- Two of these, one left and one right, hold a robotic mower's sliding bumper up from below. They also add weight to a light nose: at least 0.14 kg each.
- Datum: the tip of the front post, in plan; x outward, y aft, in mm.
- Plastic posts, 7 across, end at (0, 0) and (85, 73), level with each other. Each takes a 3.5 thread-forming screw from below.
- The bumper's shelf slides 0.1 above the post tips and must stay free.
- A screw with an 8 mm head at (51, 35) must stay reachable from below.
- A caster arm turns about (-41, 28) and needs a radius of 30.
- Load: a 150 N horizontal blow on one post.
- Wet grass underneath. Keep it out of the shelf's slots, in which the posts stand; the front post's slot runs forward to y = -13.6.
- 40,000 a year.

The part needs stiffness, weight and little height, so it is a flat steel plate. At 3 mm and about 66 cm² it weighs 66 × 0.3 × 7.85 = 155 g. A plastic plate of the same size would weigh a fifth of that or less.

Screwed to both posts, it ties their tips together, so a blow on one is shared with the other. It bears on the posts, not on the shelf, which keeps its 0.1 mm of play.

The outline spreads between the posts and stays 34 mm from the caster's axis. Two 3.8 mm holes take the screws, and a 12 mm hole leaves room for the third screw's head and a driver.

The plate doesn't yet keep the grass out. Ahead of the front post it ends at y = -5.8, so 13.6 - 5.8 = 7.8 mm of the slot stay open, and grass packed there can block the bumper. The front edge needs a tongue from x = -5 to 2, out to y = -15. It can't be wider, since a tooth of the bumper comes in beside it when the bumper is pushed. That leaves a slit 3 mm wide, which must be tried in wet grass.

Without bends or countersinks the plate can be turned over, so one blank serves both sides. At 40,000 a year it is pierced and blanked from galvanised strip, then tumbled to take off the burrs.

The part in build123d (millimetres):

```python
"""Bumper keeper. It carries the bumper's shelf, ties two posts together and weights the nose; the large hole passes a shell screw.

It covers only part of the shelf's slots, in which the posts stand: the front 8 mm of the front post's slot stay open.
The origin lies on the mower's centre line, with x outward and y aft. The brief's datum, the front post's tip, is at (41, -303); the upper face, z = 3, bears on the posts."""

import math
from build123d import *

UP = (0, 0, 1)
SIDES = (1, -1)
PILLARS = [(s * x, y) for x, y in ((92, -268), (118, -200), (103, -112), (88, 86)) for s in SIDES]  # shell screws
BUMPER_POSTS = [(s * x, y) for x, y in ((41, -303), (126, -230)) for s in SIDES]
KEEPER_OUTLINE, KEEPER_T = [(34, -310, 4), (70, -304, 20), (104, -286, 20), (126, -256, 20), (138, -222, 5), (34, -222, 6)], 3


def contour(corners, level, inset, axis):
    """A closed outline through corners (u, v, radius), drawn in by inset, on a plane across that axis."""
    place = {"z": lambda p: (p.X, p.Y, level), "x": lambda p: (level, p.X, p.Y), "y": lambda p: (p.X, level, p.Y)}[axis]
    points, edges, bends = [Vector(c[0], c[1]) for c in corners], [], []
    hand = math.copysign(1, sum(a.cross(b).Z for a, b in zip(points, points[1:] + points[:1])))
    for k, p in enumerate(points):
        a, b = (p - points[k - 1]).normalized(), (points[(k + 1) % len(points)] - p).normalized()
        turn = math.atan2(a.cross(b).Z, a.dot(b))
        p += Vector(-a.Y - b.Y, a.X + b.X) * (hand * inset / (1 + a.dot(b)))
        r = corners[k][2] - inset * math.copysign(1, turn * hand) if len(corners[k]) > 2 and corners[k][2] else 0
        run = r * math.tan(abs(turn) / 2)
        bends.append((p - a * run, p + (b - a).normalized() * (r / math.cos(turn / 2) - r), p + b * run, r))
    for (start, middle, end, r), following in zip(bends, bends[1:] + bends[:1]):
        if r:
            edges.append(Edge.make_three_point_arc(place(start), place(middle), place(end)))
        edges.append(Edge.make_line(place(end), place(following[0])))
    return Wire(edges)


KEEPER_HOLES = [(*BUMPER_POSTS[0], 3.8), (*BUMPER_POSTS[2], 3.8), (*PILLARS[0], 12)]

with BuildPart() as keeper:
    with BuildSketch():
        add(Face(contour(KEEPER_OUTLINE, 0, 0, "z")))
        for x, y, d in KEEPER_HOLES:
            with Locations((x, y)):
                Circle(d / 2, mode=Mode.SUBTRACT)
    extrude(amount=KEEPER_T, dir=UP)

result = keeper.part
```
